The forearm of a robot is rolled by a reducer with a hollow input sleeve. This gear drives the sleeve, and also houses a bearing for a shaft that passes through it.

Measure from the sleeve's end face, toward the motors:
- sleeve: recess 48 mm across and 5 mm deep, six M5 threads on a 58 mm circle;
- pinion: module 2, 20 teeth, 20° pressure angle, centre distance 66 mm, teeth from −1 to 15 mm;
- bearing, 30 × 42 × 7 mm, from 7 to 14 mm. Its inner ring is fixed on the 30 mm through shaft, and its outer ring must be free to slide 1 mm;
- the next gear, 86 mm across, begins at 18 mm.

Peak torque is 19 N m either way, at up to 1,710 rpm in grease. Backlash in the pair: 0.06 mm at most. 300 a year.

Two gears at 66 mm with module 2 share 66 teeth, so this one has 46. The load is light: 19 / 0.046 = 410 N on a 14 mm face, under 40 MPa at the root. The material is case-hardened 16MnCr5 for the sake of wear. Hardening distorts the flanks, so they are honed to hold the backlash.

The neighbours set the rest. A spigot, 4.5 mm long, centres the gear in the sleeve. The bearing sits in a recess of 42.02 mm, 8 mm deep, which gives the 7 mm ring its 1 mm of travel. The 39 mm bore beyond it leaves a shoulder and clears the shaft by 4.5 mm.

Only 4 mm separates this gear from the next, less than the height of an M5 head. The six screws are therefore counterbored 6 mm deep. Spigot and bearing seat are ground after hardening, so both run true to the teeth.

The backlash sets the spigot's fit and the thickness of the teeth. A spigot of 47.92 mm could sit 0.04 mm off centre in the 48 mm recess. That would add 2 × 0.04 × tan 20° = 0.03 mm to the 0.06 mm of a pair whose teeth are each thinned by 0.03 mm: 0.09 mm, where 0.06 mm is allowed. The spigot is therefore 48 h6, and this gear's teeth are thinned by only 0.01 mm, which makes 0.04 mm with the pinion's 0.03 mm. In an H7 recess, which is asked of the sleeve's designer, the spigot sits at most 0.02 mm off centre. With the axes 66 mm apart, that leaves 0.04 + 0.015 = 0.055 mm at most, and 0.04 − 0.015 = 0.025 mm at least.

The model, in CadQuery:

```python
"""Roll gear. z = 0 is its face on the motors' side, and z points to the sleeve, whose end face lies at z = 14."""

from math import acos, cos, degrees, pi, radians, sin, tan
import cadquery as cq

LEAD = 0.5  # lead-in chamfer
PLAY = 0.004  # off the spigot's radius: 48 h6, drawn at the middle of its tolerance
SLIDE = 0.02  # round the outer ring of a floating bearing
FLOAT = 1  # the room for it to move in
BACKLASH = 0.01  # off the thickness of a tooth; the pinion's teeth are thinned by 0.03
CLEAR = {5: 5.5}
SINK = {5: 10}


def polar(r, angle):
    return r * cos(radians(angle)), r * sin(radians(angle))


def flank(module, count, radius, backlash=BACKLASH):
    """Half the angle that a 20 degree involute tooth spans at a radius."""
    involute, base = lambda a: tan(a) - a, module * count / 2 * cos(radians(20))
    return degrees((pi * module / 2 - backlash) / (module * count) + involute(radians(20)) - involute(acos(min(base / radius, 1))))


def teeth(module, count, backlash=BACKLASH):
    """The outline of a spur gear, with a tooth on +x."""
    pitch = module * count / 2
    root, start, tip = pitch - 1.25 * module, max(pitch - 0.85 * module, pitch * cos(radians(20))), pitch + module
    half = lambda r: flank(module, count, r, backlash)
    foot = half(start) + degrees(0.3 * module / root)
    outline = cq.Workplane("XY").moveTo(*polar(root, -foot))
    for k in range(count):
        middle = 360 * k / count

        def on(r, way):
            return polar(r, middle + way * half(r))

        def fillet(way):
            (a, b), (c, d) = on(root + 0.2 * module, way), polar(root + 0.1 * module, middle + way * foot)
            return a * 0.75 + c * 0.25, b * 0.75 + d * 0.25

        outline = (
            outline.threePointArc(fillet(-1), on(start, -1))
            .threePointArc(on((start + tip) / 2, -1), on(tip, -1))
            .lineTo(*on(tip, 1))
            .threePointArc(on((start + tip) / 2, 1), on(start, 1))
            .threePointArc(fillet(1), polar(root, middle + foot))
            .lineTo(*polar(root, middle + 360 / count - foot))
        )
    return outline.close()


ELBOW_MODULE, ELBOW_GEAR_T = 2, 14
ROLL_TEETH = 46
ROLL_RING = 58
ROLL_RECESS = 48
SLEEVE_TOP = ELBOW_GEAR_T + 4.5

sleeve = cq.Workplane("XY").circle(ROLL_RECESS / 2 - PLAY).extrude(SLEEVE_TOP)

# the toothed disc with its sleeve, bored for the floating bearing
gear = (
    teeth(ELBOW_MODULE, ROLL_TEETH)
    .extrude(ELBOW_GEAR_T)
    .union(sleeve)
    .faces("<Z")
    .workplane(origin=(0, 0, 0))
    .cboreHole(2 * 19.5, 2 * (21 + SLIDE / 2), 7 + FLOAT)
)

# lead-ins on the sleeve's end and the bearing's seat
gear = gear.faces(">Z").edges().chamfer(LEAD)
gear = gear.edges(cq.selectors.BoxSelector((-22, -22, -0.1), (22, 22, 0.1), boundingbox=True)).chamfer(LEAD)

# counterbored screw holes
gear = (
    gear.faces("<Z")
    .workplane(origin=(0, 0, 0))
    .polarArray(ROLL_RING / 2, 0, 360, 6)
    .cboreHole(CLEAR[5], SINK[5], 6)
)

result = gear
```
